The nylon body of an outdoor robot has a wheel arch in each side, and water thrown up by the tyre must not get in behind it. The part that closes the arch also has to hold the body in place lengthwise. Heights are from the axle's centre.
- Body: inner face upright, with a half-round opening of radius 163 about the axle, whose edge is rounded off to radius 175 at the inner face. The nylon grows up to 1 % and shrinks 0.3 %.
- Axle housing: a fixed round boss of 56 that passes through the arch and ends 4 outside the body's inner face.
- Chassis wall: 8 inside the body's inner face. A foam seal needs about 5 of that gap.
- The body comes down over the chassis from above.
- Load: the body and what is fixed to it weigh up to 10 kg; at 3 g lengthwise that is 150 N on each side.
- 400 a year, both sides alike.

One flat sheet can do both jobs, so I cut it from 3 mm nylon on a router, with no mould; under a laser nylon melts and can give off hydrogen cyanide. It leaves the 5 mm that the foam seal needs. The nylon is PA6 like the body's, so the sheet grows with it. ABS is easier to glue, but wrong for this body. At the ends of the half disc the nylon grows by up to 1.9 and ABS, at about 0.3 %, by only 0.6; a thin layer of adhesive cannot follow the 1.3 between them, and would peel. The nylon sheet is roughened and primed for the adhesive. It is also dried first, and bonded while the body is still dry from its mould, so that both take up damp together; a sheet that was damp already would be left behind too.

The outline is a half disc of radius 188, which laps the flat face round the arch by 13 for adhesive and sealing. Over 570 mm of arc that is 7400 mm², ample for 150 N. From below, a notch 56.6 wide straddles the boss with 0.3 of play on each side; in nylon this goes from 0.2 in frost to 0.6 when fully grown. This fixes the body at the axle, and it grows from there to both ends.

The notch is open downwards, so the body can be lowered on. Its roof stays 2.3 above the boss, because height is set elsewhere. The fork's legs reach 12 below the axle's centre, so their straight edges bear at the boss's widest point. A straight edge on a round boss touches only in a narrow strip: 150 N on about 3 × 2.5 mm is 20 MPa in damp nylon, which yields at about 40, so the edge holds. Rounded lower corners lead it on.

The part in FreeCAD (millimetres):

```python
"""Arch liner. Bonded inside the shell, it closes the wheel arch; its fork straddles the axle housing's spigot and locates the shell lengthwise.
Here z = 0 is the floor, 140 below the axle's centre; x runs along the axle, from the middle of the sheet's thickness"""

import math

import FreeCAD as App
import Part
from FreeCAD import Vector

AXLE_Z = 140
LINER_R = 188
LINER_Z = 141
LINER_FORK = (60, 128)
LINER_NOTCH = 28.3
PANEL_T = 3  # nylon sheet, PA6 like the shell, so that it grows with it


def edges_along_x(shape, z):
    """The edges that cross the sheet's thickness at a height."""
    return [
        e for e in shape.Edges
        if abs(e.CenterOfMass.x) < 1e-3 and abs(e.CenterOfMass.z - z) < 1e-3
    ]


half, foot = LINER_FORK
x0 = -PANEL_T / 2

y = math.sqrt(LINER_R**2 - (LINER_Z - AXLE_Z)**2)
left = Vector(x0, -y, LINER_Z)
right = Vector(x0, y, LINER_Z)
arch = Part.Arc(left, Vector(x0, 0, AXLE_Z + LINER_R), right).toShape()
base = Part.LineSegment(right, left).toShape()
liner = Part.Face(Part.Wire([arch, base])).extrude(Vector(PANEL_T, 0, 0))
liner = liner.makeFillet(3, edges_along_x(liner, LINER_Z))

fork = Part.makeBox(PANEL_T, 2 * half, LINER_Z - foot, Vector(x0, -half, foot))
liner = liner.fuse(fork).removeSplitter()

notch_top = AXLE_Z + LINER_NOTCH + 2
notch = Part.makeBox(2 * PANEL_T, 2 * LINER_NOTCH, notch_top, Vector(-PANEL_T, -LINER_NOTCH, 0))
notch = notch.makeFillet(26, edges_along_x(notch, notch_top))
liner = liner.cut(notch).removeSplitter()
liner = liner.makeFillet(6, edges_along_x(liner, foot))

result = liner
Part.show(result)
```
